Tools bolt to this turning flange, which also passes them four air lines at 8 bar. Its seat is the Ø35 head of a pinion at z = 0, with a Ø20 H7 recess 3.2 mm deep, M3 threads at y = ±14.5 and a radial slot for a Ø3 dowel at x = 14.3; the fixed housing lies 0.5 mm below, and a fixed Ø13.7 stem rises through the middle to z = 14.2, with air outlets at z = 1.45, 4.75, 8.05 and 11.35 between O-rings that need a Ø14 H7 bore. The tool has Ø10 centring sleeves, 4 mm deep, over M6 screws at y = ±25 and M3 air ports at (±16, ±22), or M5 hoses from the side; it puts on 800 N, 10 N m of tilt and 4 N m of torque within a swept radius of 42 mm, and 1,500 are made a year.

All the air passages are straight drillings or milled pockets, so the flange can be milled from 7075 bar. It is a Ø75 disc with flats 45 mm apart and 14.5 mm thick. That leaves 10 mm of M6 thread under the centring seats and their countersinks, and the side plugs stay inside the swept radius.

Four ring grooves in the bore face the stem's outlets. Each opens through a crescent into its own upright drilling at (±8, ±8), closed by a pressed steel ball. From there, drillings at mid-thickness lead to an M5 side port and an M3 top port. The grooves have 30° ramps at both edges, because every O-ring but the lowest must slide past at least one during assembly.

The Ø19.96 spigot centres the flange. At 4 N m the dowel would carry 4,000/14.3 = 280 N, or 40 MPa, even without friction. Hard anodising gives the turning seals a durable surface.

CAD program (CadQuery, mm):

```python
"""Output flange."""

import math
import cadquery as cq


class Tapped:
    """A tapped hole: size, pitch, depth of the thread and of its drilling."""

    def __init__(self, d, pitch, thread, depth):
        self.d, self.pitch, self.thread, self.depth = d, pitch, thread, depth


class Drilled:
    def __init__(self, d, depth):
        self.d, self.depth = d, depth


EDGE = 0.3  # broken edges
RAMP, RAMP_ANGLE = 0.35, 30  # the lead-in where a seal is pushed home
RAMP_SLOPE = math.tan(math.radians(RAMP_ANGLE))
DRILL_POINT = 140
SLIP = 0.04  # what a spigot is under its bore
HEIGHT = 42
CENTRING = Drilled(10, 4)  # H7 seats for 10 mm centring sleeves
PORT = Tapped(5, 0.8, 4.7, 6.2)  # M5 air port
STEM_BORE = 14
STEM_SEAL_TOP, STEM_SEAL_PITCH = 55.5, 3.3
STEM_SEAL_Z = [STEM_SEAL_TOP - k * STEM_SEAL_PITCH for k in range(5)]
CHANNEL_Z = [z - STEM_SEAL_PITCH / 2 for z in STEM_SEAL_Z[:4]]
FLANGE_D, FLANGE_W, FLANGE_T, FLANGE_GAP = 75, 45, 14.5, 0.5
FLANGE_Z = HEIGHT + FLANGE_GAP
PILOT_D, PILOT_H = 20, 3  # its spigot in the pinion's head
FLANGE_MOUTH = 0.7  # chamfer round the stem
TOOL_SEATS, TOOL_TAPPED, TOOL_COUNTERSINK = [(0, -25), (0, 25)], Tapped(6, 1, FLANGE_T, FLANGE_T), 0.5
FLANGE_SCREWS, FLANGE_COUNTERBORE, M3_CLEAR = [(0, -14.5), (0, 14.5)], Drilled(6, 3.7), 3.4
DOWEL_X = 14.3
DOWEL_D = 3
DOWEL_HOLE = Drilled(DOWEL_D - 0.02, 6.3)  # reamed
QUADRANTS = [(1, 1), (-1, 1), (-1, -1), (1, -1)]  # one for each channel
RISER_XY, WAY_X, TOP_PORT_Y = 8, 16, 22
BALL_SEAT = Drilled(2.45, 2)
RISER_D, RISER_OVERRUN = 2.3, 0.2
WAY_Z, SIDE_WAY_D = FLANGE_T / 2, 2.5
END_MOUTH_D, END_MOUTH_Y = 5.5, 31
END_TAPPED = Tapped(4, 0.7, 5.1, END_MOUTH_Y - RISER_XY)
TOP_PORT = Tapped(3, 0.5, 4, WAY_Z)  # M3 ports for hose-free connection
CAM_HOLES, CAM_TAPPED = [(-9, -29.5), (9, -29.5)], Tapped(3, 0.5, 6, 7.5)  # for a switch cam
PIN_HOLES, PIN_HOLE = [(9, -23), (-9, 23)], Drilled(2.5, 5)
RING_GROOVE_D, RING_GROOVE_W, RING_RAMP = 16.4, 1.3, 0.2  # with a ramp at both edges, for the seals to pass
POCKET_D, POCKET_OFFSET = 13, 4.8  # crescents from the ring grooves to the risers


def at(x, y, z):
    return cq.Location(cq.Vector(x, y, z))


def turned(points):
    """A turned shape, from its (diameter, z) corners."""
    section = cq.Workplane("XZ").polyline([(d / 2, z) for d, z in points]).close()
    return section.revolve(360, (0, 0, 0), (0, 1, 0)).val()


def groove(d, floor_d, start, width):
    """The four corners of a turned groove."""
    return [(d, start), (floor_d, start), (floor_d, start + width), (d, start + width)]


def point_length(d, point=DRILL_POINT):
    return d / 2 / math.tan(math.radians(point / 2))


def hole(size, mouth=0, point=DRILL_POINT):
    """What a drill, and a tap after it, take out below z = 0."""
    drill = size.d - size.pitch if isinstance(size, Tapped) else size.d
    corners = [(0, 0), (size.d + 2 * mouth, 0)] + [(size.d, -mouth)] * bool(mouth)
    if isinstance(size, Tapped):
        corners += [(size.d, -size.thread), (drill, -size.thread)]
    if not isinstance(size, Tapped) or size.depth > size.thread:
        corners.append((drill, -size.depth))
    return turned(corners + [(0, -size.depth - point_length(drill, point))])


def seat(size, mouth=0):
    """A flat-bottomed bore below z = 0, with a lead-in."""
    corners = [(0, 0), (size.d + 2 * mouth, 0)] + [(size.d, -mouth)] * bool(mouth)
    return turned(corners + [(size.d, -size.depth), (0, -size.depth)])


def riser_depth(channel_z):
    """A riser in the output flange reaches its crescent and its side drilling."""
    return FLANGE_T - min(channel_z - FLANGE_Z, WAY_Z) + RISER_OVERRUN


def air_groove(z):
    """The six corners of a channel's ring groove, with its two ramps."""
    half, mouth = RING_GROOVE_W / 2, RING_GROOVE_W / 2 + RING_RAMP / RAMP_SLOPE
    return [(STEM_BORE, z - mouth), *groove(STEM_BORE + 2 * RING_RAMP, RING_GROOVE_D, z - half, RING_GROOVE_W), (STEM_BORE, z + mouth)]


FLANGE_BORE = [(STEM_BORE + 2 * RAMP, -PILOT_H), (STEM_BORE, RAMP / RAMP_SLOPE - PILOT_H),
               *[corner for z in reversed(CHANNEL_Z) for corner in air_groove(z - FLANGE_Z)],
               (STEM_BORE, FLANGE_T - FLANGE_MOUTH), (STEM_BORE + 2 * FLANGE_MOUTH, FLANGE_T)]

flange = (
    cq.Workplane("XY")
    .circle(FLANGE_D / 2)
    .extrude(FLANGE_T)
    .intersect(cq.Workplane("XY").rect(FLANGE_W, FLANGE_D + 1).extrude(FLANGE_T))
    .faces("|Z")
    .edges()
    .chamfer(EDGE)
)

# Spigot, the bore round the stem with its ring grooves, and the dowel's hole
spigot = (
    cq.Workplane("XY", origin=(0, 0, -PILOT_H))
    .circle((PILOT_D - SLIP) / 2)
    .extrude(PILOT_H)
    .faces("<Z")
    .edges()
    .chamfer(EDGE)
)
flange = flange.union(spigot).cut(turned(FLANGE_BORE + [(0, FLANGE_T), (0, -PILOT_H)]))
underside = cq.Plane(origin=(DOWEL_X, 0, 0), xDir=(1, 0, 0), normal=(0, 0, -1))
flange = flange.cut(hole(DOWEL_HOLE, EDGE).moved(underside.location))

# Tool face
for x, y in TOOL_SEATS:
    flange = flange.cut(seat(CENTRING, EDGE).moved(at(x, y, FLANGE_T)))
    flange = flange.cut(seat(Drilled(TOOL_TAPPED.d, FLANGE_T), TOOL_COUNTERSINK).moved(at(x, y, FLANGE_T - CENTRING.depth)))
flange = (
    flange.faces(">Z")
    .workplane(origin=(0, 0, 0))
    .pushPoints(FLANGE_SCREWS)
    .cboreHole(M3_CLEAR, FLANGE_COUNTERBORE.d, FLANGE_COUNTERBORE.depth)
)
for x, y in CAM_HOLES:
    flange = flange.cut(hole(CAM_TAPPED, EDGE).moved(at(x, y, FLANGE_T)))
for x, y in PIN_HOLES:
    flange = flange.cut(hole(PIN_HOLE).moved(at(x, y, FLANGE_T)))

# Each channel: crescent, riser, side port, lengthwise drilling, top port
for (sx, sy), z in zip(QUADRANTS, CHANNEL_Z):
    offset = POCKET_OFFSET / math.sqrt(2)
    crescent = (
        cq.Workplane("XY", origin=(sx * offset, sy * offset, z - FLANGE_Z))
        .circle(POCKET_D / 2)
        .extrude(RING_GROOVE_W / 2, both=True)
    )
    flange = flange.cut(crescent)

    riser = at(sx * RISER_XY, sy * RISER_XY, FLANGE_T)
    flange = flange.cut(hole(Drilled(RISER_D, riser_depth(z))).moved(riser))
    flange = flange.cut(seat(BALL_SEAT).moved(riser))

    side = cq.Plane(origin=(sx * FLANGE_W / 2, sy * RISER_XY, WAY_Z), xDir=(0, 1, 0), normal=(sx, 0, 0))
    flange = flange.cut(hole(PORT).moved(side.location))
    flange = flange.cut(hole(Drilled(SIDE_WAY_D, FLANGE_W / 2 - RISER_XY)).moved(side.location))

    end = cq.Plane(origin=(sx * WAY_X, sy * END_MOUTH_Y, WAY_Z), xDir=(1, 0, 0), normal=(0, sy, 0))
    flange = flange.cut(cq.Workplane(end).circle(END_MOUTH_D / 2).extrude(FLANGE_D / 2 - END_MOUTH_Y))
    flange = flange.cut(hole(END_TAPPED).moved(end.location))

    flange = flange.cut(hole(TOP_PORT, EDGE).moved(at(sx * WAY_X, sy * TOP_PORT_Y, FLANGE_T)))

result = flange
```
